An arm on top of a small carriage is set fore and aft by hand, then clamped. Your part is the counterpiece under the carriage's deck.

The aluminium deck is 4 thick, with a slot 4.5 wide and 46.1 long. Beneath it is a pocket 11 wide and 55 long with 3.5 corner radii, and 9 mm of height above the fixed axis body that the carriage runs over. Two M4 screws, 12 apart, come down through arm and slot and end 5 below the deck's underside. The whole thing travels 30 mm along the slot.

If the head is pushed up hard, each screw pulls with 250 N on top of its tightening. Only the screw heads can be reached, so the part must not spin. One per machine, 120 a year.

Both screws pull on one bar, so it can't turn about either of them, and the pocket's walls keep it in line before they bite. At 10 wide it has 0.5 at each side. At 20 long it still has 5 mm to spare in the pocket after 30 of travel.

It bears on the deck with 2.75 on either side of the slot, 110 mm² in all. The 500 N from the head is then 4.5 MPa on the aluminium, which leaves plenty for tightening.

The thickness is 6, so all 5 mm of screw finds thread and 3 mm stays free below. Steel holds M4 threads that are often loosened better than aluminium would. Bright S235 flat is sawn to length, tapped through twice and zinc plated; no face needs milling.

The part in CadQuery (millimetres):

```python
"""Clamp bar."""

import cadquery as cq

LOCK_YS = (161, 173)
LOCK_W = 10
LOCK_T = 6
LOCK_L = 20

LOCK_Y = sum(LOCK_YS) / 2
LOCK_HOLES = [(0, y - LOCK_Y) for y in LOCK_YS]

result = (
    cq.Workplane("XY")
    .rect(LOCK_W, LOCK_L)
    .extrude(-LOCK_T)
    .pushPoints(LOCK_HOLES)
    .hole(4)
)
```
